This holder pushes a glass slide, 76 x 26 mm and 1 to 1.2 mm thick, across a microscope's stage. The datum is the slide's rear right corner; distances run left and rearward. It mounts on a moving bar whose top is 0.1 mm above the stage, with M3 thumbscrews at 6.5 and 70.5 mm left, 17.5 mm rearward. A sprung finger presses the slide's front left corner toward the datum with less than 3 N. Its pivot, held by an M2 countersunk screw from below, is 98 mm left and 5.5 mm rearward, and its 1.5 mm stop pin is 103.25 mm left and 8.15 mm rearward. The lens's axis comes within 2.5 mm of the slide's rear edge, and the lens is 2.3 mm in radius at 1.6 mm above the stage. Slides go in flat from the front; oil, water and ethanol get on everything. Make 20,000 a year.

Stainless 304 strip, 1.5 mm thick, stands from 0.1 to 1.6 mm above the stage. It backs the edge of a 1.2 mm slide right to the top, yet the lens, in focus, still clears it by 0.2 mm at the rear edge. It also needs no coating where oil and ethanol collect.

The outline is an angle. The right arm stops the slide's end and runs on 21.5 mm past its front edge, to guide it in. Behind the slide, two separate lands touch its rear edge, with the plate cut back between them: a slide sits firmly on two lands, but rocks on one long edge that isn't quite straight. The inner corner is relieved, so the slide's own sharp corner never rides on a radius.

Stamping cuts the outline and the two 3.4 mm thumbscrew holes in one stroke. Then the countersunk pivot hole and the stop pin's hole are drilled. Tumbling comes last, and takes off every burr that would scratch glass or fingers, or bridge the 0.1 mm between plate and stage.

The model, in build123d:

```python
"""Slide holder. x runs forward, y to the right and z up.
The datum, the slide's rear right corner, is at x = -24.5, y = 39.5; the stage's top is at z = 153.5."""

from math import radians, tan
from build123d import *

def tand(angle):
    return tan(radians(angle))


PLAY = 0.05
STAGE_Z = 153.5
Y_RANGE = (-2, 22)
HOLDER_Z, HOLDER_T, HOLDER_SCREWS = STAGE_Z + 0.1, 1.5, [(-42, -31), (-42, 33)]
FINGER_AT = (-30, -58.5)
FINGER_ANGLE = 35.5
COIL_R = 3.5
COIL_WIRE = 0.8
COIL_TURNS = 3.25
COIL_LEG = 4.6
ADD = Mode.ADD
CUT = Mode.SUBTRACT
UP = (0, 0, 1)
DOWN = (0, 0, -1)


def outline(corners):
    """A sketch through corners (u, v) or (u, v, radius)."""
    clockwise = sum((b[0] - a[0]) * (b[1] + a[1]) for a, b in zip(corners, [*corners[1:], corners[0]])) > 0
    with BuildSketch() as sketch:
        Polygon(*[c[:2] for c in corners[::-1 if clockwise else 1]], align=None)
        for u, v, *r in corners:
            if r and r[0]:
                fillet(sketch.vertices().sort_by_distance((u, v, 0))[0], r[0])
    return sketch.face()


def pad(shape, start, end, draft=0, on=Plane.XY, mode=ADD, inset=0):
    """Extrudes corners or a face from start to end above a plane; it narrows by draft on the way."""
    face = shape if isinstance(shape, Face) else outline(shape)
    face = on.offset(start).location * (Face(face.outer_wire().offset_2d(-inset)) if inset else face)
    way = on.z_dir * (1 if end > start else -1)
    extrude(face if face.normal_at().dot(way) > 0 else -face, abs(end - start), taper=draft, mode=mode)


def section(profile, on):
    """Corners (diameter, z) or (diameter, z, radius), as a sketch beside the plane's normal."""
    return on.location * Plane.XZ.location * outline([(d / 2, *rest) for d, *rest in profile])


def boss(spots, d, start, end, draft=0, on=Plane.XY, mode=ADD):
    """Round bosses or cored holes of diameter d at start, which narrow by draft toward end."""
    pin = Solid.revolve(section([(0, start), (d, start), (d - 2 * abs(end - start) * tand(draft), end), (0, end)], Plane.XY), 360, Axis.Z)
    add([on.location * Pos(u, v) * pin for u, v in spots], mode=mode)


def hole(d, at, along, depth, **more):
    return {"at": [round(v, 3) for v in Vector(at)], "along": list(Vector(along)), "d": d, "depth": depth, **more}


def drill(holes):
    """Cuts holes; depth runs to the drill's point."""
    tools = []
    for h in holes:
        d, depth = h.get("ream", h["d"]), h["depth"]
        mouth, sink = h.get("tap", d), h.get("countersink")
        top = [(sink, -1), (sink, 0), (mouth, (sink - mouth) / 2)] if sink else [(mouth, -1)]
        thread = [(mouth, h["tap_depth"]), (d, h["tap_depth"])] if "tap" in h else []
        profile = [(0, -1), *top, *thread, (d, depth - (0 if "flat" in h else 0.3 * d)), (0, depth)]
        tools.append(Solid.revolve(section(profile, Plane(h["at"], z_dir=h["along"])), 360, Axis(h["at"], h["along"])))
    add(tools, mode=CUT)


SLIDE_EDGE = -Y_RANGE[1] - 2.5
HOLDER = [(-48, 51, 1), (23, 51, 1), (23, 39.5, 1), *[(SLIDE_EDGE + u, y, r) for u, y, r in ((2, 39.5, 0.7), (2, 41.5, 0.8), (-2.5, 41.5, 1.5), (-2.5, 37, 0.8), (0, 37, 1), (0, 28, 1))],
          (-32, 21, 2), (-32, -17, 2), (SLIDE_EDGE, -23, 1), (SLIDE_EDGE, -42, 5), (-21, -67.5, 8), (-39, -67.5, 8), (-39, -48, 3), (-48, -42, 2)]
FINGER = Pos(*FINGER_AT, HOLDER_Z + HOLDER_T + PLAY) * Rot(0, 0, FINGER_ANGLE)
COIL_START = 80  # the angle at which the spring's upper leg leaves its coil for the finger's pin; the lower one bears on the stop pin, close to the holder
COIL_PINS = [(Rot(0, 0, COIL_START + turn) * Pos(COIL_R + COIL_WIRE / 2 + 0.75, way * (COIL_LEG - 1))).position for turn, way in ((0, -1), (COIL_TURNS * 360, 1))]
STOP_PIN = (FINGER * Pos(COIL_PINS[1])).position
HOLDER_HOLES = [hole(2.2, (*FINGER_AT, HOLDER_Z), UP, 3, countersink=4.6), hole(1.5, (STOP_PIN.X, STOP_PIN.Y, HOLDER_Z + HOLDER_T), DOWN, 3)]

with BuildPart() as holder:
    pad(HOLDER, HOLDER_Z, HOLDER_Z + HOLDER_T)
    boss(HOLDER_SCREWS, 3.4, HOLDER_Z, HOLDER_Z + HOLDER_T, mode=CUT)
    drill(HOLDER_HOLES)

result = holder.part
```
